The housing joins a robot's forearm to the reducer that rolls its wrist, and is an oil room at the same time. Heights run forward from the forearm's end face.

- Forearm: bore 150 mm, 34 mm deep; sixteen M8 threads on a 184 mm circle; an 8 mm dowel at radius 92 mm.
- Three splined shafts stick out of the forearm and start to engage 24 mm before the housing is home. It must be guided by then.
- Reducer, seated at 130 mm: spigot 124 mm, 26 mm long; twelve M6 screws on a 138 mm circle; a 5 mm dowel at radius 69 mm.
- A seal plate comes in from the rear and closes the oil room. It is 128 mm across, with a 104 mm nose from 73 to 89 mm and six M5 screws on a 117 mm circle.
- Oil must be filled and drained in place.
- Loads: 540 N m bending, 600 N m torque.
- 1,000 a year.

The shafts decide the rear end. A spigot 32 mm long enters the forearm 8 mm before the first spline. Only its last 6 mm fits closely; the rest is 0.5 mm smaller, so it guides without jamming.

The rear bore is 138 mm, which lets the 128 mm seal plate pass. An inner wall from 73 to 89 mm holds the plate's nose. In front of it the 124 mm bore takes the reducer and forms the oil room, with an M12 plug above and one below.

The outside flows from a 200 mm rim into a waist of about 160 mm. The sixteen screws sit in scallops 21 mm wide, on 14 mm of flange. Between scallop and cavity about 6.5 mm of wall remains. If only that inner ring carries the load, it bends with less than 5 MPa, so casting and seals set the walls.

Sand-cast A356 round one core suits this hollow shape. Both ends are then turned, so that the spigot and the reducer's bore share an axis.

The part in build123d (millimetres):

```python
"""Wrist housing."""

import math
from functools import cache
from typing import NamedTuple
from build123d import *

STOCK = 3  # machining stock on castings
PITCH = {3: 0.5, 4: 0.7, 5: 0.8, 6: 1, 8: 1.25, 10: 1.5, 12: 1.75, 16: 2, 20: 2.5}
TAP_DRILL = {3: 2.5, 4: 3.3, 5: 4.2, 6: 5, 8: 6.8, 10: 8.5, 12: 10.2, 16: 14, 20: 17.5}
CLEAR = {3: 3.4, 4: 4.5, 5: 5.5, 6: 6.6, 8: 9, 10: 11, 12: 13.5, 16: 17.5, 20: 22}
DRILL_POINT = 140


def spigot_for(bore_d):
    """A spigot that slides into a milled bore."""
    return bore_d - round(0.06 + 0.0003 * bore_d, 2)


def top(z, x=0, y=0):
    return Plane((x, y, z), (1, 0, 0), (0, 0, 1))


def bottom(z, x=0, y=0):
    return Plane((x, y, z), (1, 0, 0), (0, 0, -1))


def polar(r, angle):
    return r * math.cos(math.radians(angle)), r * math.sin(math.radians(angle))


def ring(circle, count):
    """A bolt circle that straddles its plane's X axis."""
    return tuple(polar(circle / 2, (k + 0.5) * 360 / count) for k in range(count))


def grid(length, width, x=0, y=0):
    return tuple((x + i * length / 2, y + j * width / 2) for i, j in ((1, 1), (-1, 1), (-1, -1), (1, -1)))


def radial(r, angle, z):
    """The plane that touches an upright cylinder."""
    return Plane((*polar(r, angle), z), (*polar(1, angle + 90), 0), (*polar(1, angle), 0))


def shifted(plane, x, y=0, z=0):
    return Plane(plane.from_local_coords((x, y, z)), plane.x_dir, plane.z_dir)


class Slot(NamedTuple):
    """A round-ended pocket along its plane's X axis; 'length' lies between the ends' centres."""
    plane: Plane
    length: float
    d: float
    depth: float


class Holes(NamedTuple):
    plane: Plane
    spots: tuple
    d: float
    depth: float
    through: bool = True
    point: float = DRILL_POINT


def pin_hole(plane, spot, d, depth, through=False):
    """A reamed hole for a pin that goes in so deep."""
    return Holes(plane, (spot,), d, depth + (1.5 if through else 2), through)


class Taps(NamedTuple):
    """Metric threads, coarse unless a fine pitch is given; blind ones are drilled three pitches deeper."""
    plane: Plane
    spots: tuple
    d: float
    depth: float
    through: bool = False
    fine: float = 0
    point: float = DRILL_POINT

    @property
    def pitch(self):
        return self.fine or PITCH[self.d]

    @property
    def core(self):
        return self.d - self.fine if self.fine else TAP_DRILL[self.d]


def trace(points):
    """Lines and arcs round an outline. A third number rounds that corner, or chamfers it if negative."""
    path = []
    for before, (x, y, *size), after in zip([points[-1], *points], points, [*points[1:], points[0]]):
        at = Vector(x, y)
        a, b = (Vector(*before[:2]) - at).normalized(), (Vector(*after[:2]) - at).normalized()
        half = math.radians(a.get_angle(b)) / 2
        if not size or not size[0]:
            path.append((at, None))
        elif size[0] < 0:
            path += [(at - a * size[0], None), (at - b * size[0], None)]
        else:
            leg, sag = size[0] / math.tan(half), size[0] / math.sin(half) - size[0]
            path += [(at + a * leg, None), (at + b * leg, at + (a + b).normalized() * sag)]
    return [(p, q, via) for (p, _), (q, via) in zip([path[-1], *path], path) if (q - p).length > 1e-6]


def anticlockwise(points):
    return list(points if sum(a[0] * b[1] - a[1] * b[0] for a, b in zip(points, [*points[1:], points[0]])) > 0 else points[::-1])


def outline(points):
    return Face(Wire([Edge.make_three_point_arc(p, via, q) if via else Edge.make_line(p, q) for p, q, via in trace(anticlockwise(points))]))


def oblong(length, width, r, x=0, y=0):
    return [(*spot, r) for spot in grid(length, width, x, y)]


def spun(section, plane=Plane.XY):
    """A half section of (radius, height), revolved about the plane's axis."""
    return Solid.revolve(Plane.XZ * outline(section), 360, Axis.Z).moved(plane.location)


def turn(section, plane=Plane.XY, mode=Mode.ADD):
    add(spun(section, plane), mode=mode)


def prism(points, plane, height, draft=0):
    """An outline, extruded from its plane; draft leans its sides in."""
    face = outline(points)
    solid = Solid.extrude_taper(face, (0, 0, height), draft) if draft else Solid.extrude(face, (0, 0, height))
    return solid.moved(plane.location)


def pocket(*slots):
    add([prism(oblong(s.length + s.d, s.d, s.d / 2), s.plane.offset(-s.depth), s.depth + 0.01) for s in slots], mode=Mode.SUBTRACT)


def drilled_depth(holes):
    return holes.depth + (3 * holes.pitch if isinstance(holes, Taps) and not holes.through else 0)


def drill(*patterns):
    tools = []
    for p in patterns:
        r, deep = (p.core if isinstance(p, Taps) else p.d) / 2, drilled_depth(p)
        tip = [(0, -deep)] if p.through else [(0, -deep - r / math.tan(math.radians(p.point / 2))), (r, -deep)]
        step = [(r, -p.depth)] if deep > p.depth else []
        section = list(dict.fromkeys([*tip, *step, (p.d / 2, -p.depth), (p.d / 2, 1), (0, 1)]))
        tools += [spun(section, shifted(p.plane, *spot)) for spot in p.spots]
    add(tools, mode=Mode.SUBTRACT)


class Reducer(NamedTuple):
    """A cycloidal unit with its own main bearings. Z = 0 is the case's mounting face, the output looks along +Z."""
    flange_d: float
    flange: float
    case_circle: float
    case_count: int
    case_m: int
    spigot: float
    back: float
    out_d: float
    out: float
    out_spots: tuple
    out_m: int
    hub_d: float
    ratio: float
    kg: float
    pin: float  # a dowel clocks the case, and one the output
    out_pin_r: float
    pin_side: int = 1

    @property
    def case_spots(self):
        return ring(self.case_circle, self.case_count)

    def spots_at(self, angle):
        """The two screws of the case that straddle an angle."""
        k = round(angle * self.case_count / 360)
        return tuple(self.case_spots[(k + side) % self.case_count] for side in (0, -1))

    @property
    def case_pin(self):
        return self.pin_side * self.case_circle / 2, 0

    @property
    def out_pin(self):
        return self.out_pin_r, 0

    @property
    def tail(self):
        return self.back + 2


A1_BOLTS = tuple(polar(154, pillar + step) for pillar in (0, 120, 240) for step in (-33, -11, 11, 33))
REDUCER = {  # each ring of screws holds three times the peak torque by friction
    "A1": Reducer(450, 25, 420, 16, 12, 390, 88, 344, 45, A1_BOLTS, 12, 150, 35, 78, 10, 154),
    "A2": Reducer(410, 17, 376, 32, 10, 340, 76, 290, 55, ring(168, 18), 16, 60, 171, 66, 10, 115),
    "A3": Reducer(280, 15, 258, 16, 10, 228, 56, 205, 51, ring(116, 12), 16, 50, 140, 26, 8, 82),
    "A4": Reducer(150, 12, 138, 12, 6, 124, 26, 112, 30, ring(84, 16), 6, 52, 87, 5.4, 5, 50),
    "A5": Reducer(150, 12, 138, 12, 6, 124, 18, 112, 28, ring(84, 16), 6, 26, 87, 4.9, 5, 32, -1),  # its case's dowel lies on the opposite side
    "A6": Reducer(120, 12, 108, 12, 5, 96, 18, 84, 32, ring(46, 12), 6, 26, 81, 3.2, 5, 12),
}
R1, R2, R3, R4, R5, R6 = REDUCER.values()
DOWEL_IN = 12
DOWEL_PLAY = 0.03  # a dowel is tight in one piece, and slides into the other
PLUG_M = 12
PLUG_PITCH = 1.5


def plug_tap(plane, wall):
    return Taps(plane, ((0, 0),), PLUG_M, wall, True, PLUG_PITCH)


ARM_NOSE = 430
NOSE_R = 100
WRIST_SPIGOT, WRIST_GUIDE, WRIST_SPOTS = 150, 32, ring(184, 16)
WRIST_PIN, WRIST_PIN_SPOT = 8, (92, 0)  # it clocks the wrist
A4_X = 560
HOUSING_FLANGE, HOUSING_RIM, HOUSING_WAIST, HOUSING_R = 14, 23, 58, (82, 77)  # the rim flows into the waist, and the screws lie in scallops of it
HOUSING_SPIGOT, HOUSING_LENGTH = 6, A4_X - ARM_NOSE
HOUSING_HOLES = Holes(top(HOUSING_FLANGE), WRIST_SPOTS, CLEAR[8], HOUSING_FLANGE + 1)
SCALLOP_D, SCALLOP_TOP = 21, 76
HOUSING_SCALLOPS = [Slot(Plane((x * 1.06, y * 1.06, SCALLOP_TOP), (x, y, 0), (0, 0, 1)), 0.12 * math.hypot(x, y), SCALLOP_D, SCALLOP_TOP - HOUSING_FLANGE) for x, y in WRIST_SPOTS]
HOUSING_TAPS = Taps(top(HOUSING_LENGTH), R4.case_spots, R4.case_m, 15)
HOUSING_PINS = [pin_hole(top(HOUSING_LENGTH), R4.case_pin, R4.pin, DOWEL_IN), pin_hole(bottom(0), WRIST_PIN_SPOT, WRIST_PIN + DOWEL_PLAY, HOUSING_FLANGE)]
SEAL_WALL = (73, 89)
SEAL_PLATE_D = 104
SEAL_PLATE_SPOTS = ring(117, 6)
HOUSING_SEAL_TAPS = Taps(bottom(SEAL_WALL[0]), SEAL_PLATE_SPOTS, 5, 10.5)
HOUSING_OIL_TAPS = [plug_tap(radial(79.5, a, SEAL_WALL[1] + 7), 19) for a in (90, 270)]


def housing_section(stock=0):
    """The wrist housing between the arm's nose and the A4 reducer; stock is left on what is turned."""
    (r0, r1), length, spigot, lead = HOUSING_R, HOUSING_LENGTH, spigot_for(WRIST_SPIGOT) / 2 + stock, 0 if stock else -1
    seat, way, back, ahead = R4.spigot / 2 - stock, SEAL_PLATE_D / 2 - stock, SEAL_WALL[0] - stock, SEAL_WALL[1] + stock
    guide = [(spigot, -WRIST_GUIDE - stock)] if stock else [(spigot - 0.25, -WRIST_GUIDE, -2), (spigot - 0.25, -HOUSING_SPIGOT - 1), (spigot, -HOUSING_SPIGOT)]
    return [(69, -WRIST_GUIDE - stock), *guide, (spigot, -stock), (NOSE_R + stock, -stock, lead), (NOSE_R + stock, HOUSING_RIM + stock, 0 if stock else 12),
            (r0 + stock, HOUSING_WAIST + stock, 0 if stock else 60), (r1 + stock, length + stock, lead), (seat, length + stock, lead),
            (seat, ahead), (way, ahead), (way, back, lead), (67, back), (67, SEAL_WALL[0] - STOCK - 0.5), (70, SEAL_WALL[0] - 8), (75, 16), (69, 6)]


@cache
def make_wrist_housing():
    with BuildPart() as housing:
        turn(housing_section())
        pocket(*HOUSING_SCALLOPS)
        drill(HOUSING_HOLES, HOUSING_TAPS, *HOUSING_PINS, HOUSING_SEAL_TAPS, *HOUSING_OIL_TAPS)
    return housing.part


result = make_wrist_housing()
```
